A blade motor sits in a round housing that slides up and down through the belly of a robotic mower. Close the ring-shaped gap round it against hose water, grit and wet clippings.

Datum: the motor's axis, z from the ground. The moving housing is 66 mm across; its underside travels between z 36 and z 66. There a plate clamps whatever lies under the housing's rim, outside a radius of 30.7 mm, to a thickness of 1.2 mm. The fixed end is a flat land, 3.6 mm wide, on a radius of 54.8 mm at z 90. A flange comes down on it to z 92.2, held by only four screws, so it bows slightly between them.

Between the two ends there is room from radius 40 to radius 53 mm. The height is changed by hand a few times a month. We need 20,000 a year.

A sliding ring seal would collect grit, so I use a folded sleeve that only bends. EPDM stands water, ozone and cold. It is pressed between two side jaws round a core and stripped off.

Four outward folds run between mean radii of 42 and 51 mm, with a wall of about 1.2 mm. The eight flanks are each 9.6 mm long. At the lowest position each spans 6.6 mm in height, so the folds only flatten from 9 to about 7 mm deep and the rubber isn't stretched. At the highest position each flank still has 2.8 mm, more than twice its wall. Inner and outer folds have blunt tips, which keep clear of the room's limits.

The lower lip is 1.5 mm thick and is clamped by 0.3 mm. The upper lip ends in a round bead of 3 mm. The flange squeezes it by 0.8 mm, enough to stay tight where the flange bows.

The part in OpenSCAD (millimetres):

```openscad
// Bellows.

$fn = 180;

CUT_SET = 45;
CUT_DROP = 16;
CUP_Z = CUT_SET + CUT_DROP;
CUP_R = 33;
WELL_R = 53;
WELL_T = 3.6;
WELL_Z = 90;
LIP_T = 1.5;
LIP_SQUEEZE = 0.3;
// the bellows' upper lip ends in a round bead, which the flange presses on the fixed land
BEAD_D = 3;
BEAD_R = WELL_R + WELL_T / 2;
BEAD_SQUEEZE = 0.8;
GUIDE_FLANGE_Z = WELL_Z + BEAD_D - BEAD_SQUEEZE;
BEAD_Z = (WELL_Z + GUIDE_FLANGE_Z) / 2;
BELLOWS_R = [42, 51];
FOLDS = 4;
BELLOWS_T = 1.3;

// The middle line of the folds, from the moving housing up to the fixed land.
function bellows_folds() =
    let (z0 = CUP_Z - LIP_T / 2 + LIP_SQUEEZE + 1.5, z1 = BEAD_Z - 1.5)
    [for (k = [0 : 2 * FOLDS]) [BELLOWS_R[k % 2], z0 + (z1 - z0) * k / (2 * FOLDS)]];

// Cuts the sharp tips of the folds flat: tip = -1 for the crests, 1 for the valleys.
function blunt(side, tip) =
    let (middle = (BELLOWS_R[0] + BELLOWS_R[1]) / 2, last = len(side) - 1)
    [for (k = [0 : last])
        let (r = side[k][0], z = side[k][1])
        each (k > 0 && k < last && (r > middle) == (tip < 0)
            ? [[r + 1.2 * tip, z - 0.5], [r + 1.2 * tip, z + 0.5]]
            : [[r, z]])];

function reversed(points) = [for (k = [len(points) - 1 : -1 : 0]) points[k]];

folds = bellows_folds();
low = CUP_Z - LIP_T + LIP_SQUEEZE;
half = BELLOWS_T / 2 * norm([1, 2.4]);
inner = [for (p = folds) [p[0] - half, p[1]]];
outer = [for (p = folds) [p[0] + half, p[1]]];
high = BEAD_Z - LIP_T / 2;

module bellows() {
    rotate_extrude() {
        polygon(concat(
            [[CUP_R - 2.3, low], [outer[0][0], low]],
            blunt(outer, -1),
            [
                [outer[2 * FOLDS][0], high],
                [BEAD_R, high],
                [BEAD_R, high + LIP_T],
                [inner[2 * FOLDS][0], high + LIP_T]
            ],
            reversed(blunt(inner, 1)),
            [[inner[0][0], low + LIP_T], [CUP_R - 2.3, low + LIP_T]]
        ));
        translate([BEAD_R, BEAD_Z])
            circle(d = BEAD_D, $fn = 96);
    }
}

bellows();
```
